A robot arm stands on a welded steel column, 180 mm square with 10 mm walls, and this part joins the two. The arm's 198 mm square foot has four M12 bolts on a 160 mm square, which reach 19 mm below the seat. On the -x side its connector box, 128 mm wide, stands on the seat too, out to 110 mm from the centre. Two 8 mm locating pins, at (-54, -87) and (54, 87) from the centre, are pressed in 12 mm deep. The arm can tilt its seat with 455 N m and twist it with 430 N m. Sixty a year are wanted, for a damp workshop.

The part has to give the bolts thread, hold the pins and offer the column a weld. One flat plate does all three. I cut it by laser from 20 mm S235, so the 19 mm of bolt stays inside the thickness.

At 230 mm square it leaves a 25 mm ledge round the column for the weld, and 16 mm round the arm's foot, or 5 mm at its connector box. The bolts lie over the column's corners, so their pull goes almost straight into its walls. Tilting loads a pair of bolts with 455 / 0.16 = 2.8 kN, or 1.4 kN each, which M12 threads in steel carry easily.

The four holes are tapped M12 and the two pin holes reamed to 8 mm. The pin holes reach 1 mm past the column's face, into the weld, so they are reamed after welding; a bottoming tap then clears the M12 threads, which end beside the weld. A 100 mm hole in the middle, where little load runs, saves 1.2 kg. Corners are rounded to 15 mm, and the plate is painted after welding.

The part in build123d (millimetres):

```python
"""Pedestal top. Its underside, on the column, is z = 0; the arm's seat is z = 20."""

from build123d import *

LOW = (Align.CENTER, Align.CENTER, Align.MIN)
CUT = Mode.SUBTRACT
UP = (0, 0, 1)
BOTH = (-1, 1)


def outline(corners, plane=Plane.XY):
    """A polygon. A third number rounds that corner or, if negative, chamfers it."""
    points = []
    for before, corner, after in zip(corners[-1:] + corners[:-1], corners, corners[1:] + corners[:1]):
        here = Vector(corner[:2])
        if len(corner) > 2 and corner[2] < 0:
            points += [here - (Vector(other[:2]) - here).normalized() * corner[2] for other in (before, after)]
        else:
            points.append(here)
    with BuildSketch(plane) as sketch:
        Polygon(*[(p.X, p.Y) for p in points], align=None)
        for u, v, radius in (c for c in corners if len(c) > 2 and c[2] > 0):
            fillet(sketch.vertices().sort_by_distance((u, v, 0))[0], radius)
    return sketch.sketch


def rectangle(u0, u1, v0, v1, radius=0, plane=Plane.XY):
    return outline([(u0, v0, radius), (u1, v0, radius), (u1, v1, radius), (u0, v1, radius)], plane)


def block(x, y, z, radius=0, mode=Mode.ADD):
    """A box between the limits x, y and z, its upright edges rounded."""
    extrude(rectangle(*sorted(x), *sorted(y), radius, Plane.XY.offset(min(z))), abs(z[1] - z[0]), mode=mode)


def boss(points, way, d, length, mode=Mode.ADD):
    with Locations(*[Plane(p, z_dir=way).location for p in points]):
        Cylinder(d / 2, length, align=LOW, mode=mode)


def drill(points, way, d, depth):
    if points:
        boss(points, way, d, depth, CUT)


TOP_PLATE = 230
TOP_PLATE_T = 20
ARM_BOLT = 80
ARM_DOWELS = [(s * 54, s * 87, 0) for s in BOTH]  # a round dowel, and a diamond pin with its lands square to the line between the two
size = TOP_PLATE
thick = TOP_PLATE_T
bolt = ARM_BOLT
hole = 12
dowels = ARM_DOWELS

with BuildPart() as plate:
    block((-size / 2, size / 2), (-size / 2, size / 2), (0, thick), 15)
    drill([(a * bolt, b * bolt, 0) for a in BOTH for b in BOTH], UP, hole, thick)
    drill([(0, 0, 0)], UP, 100, thick)
    drill(dowels, UP, 8, thick)

result = plate.part
```
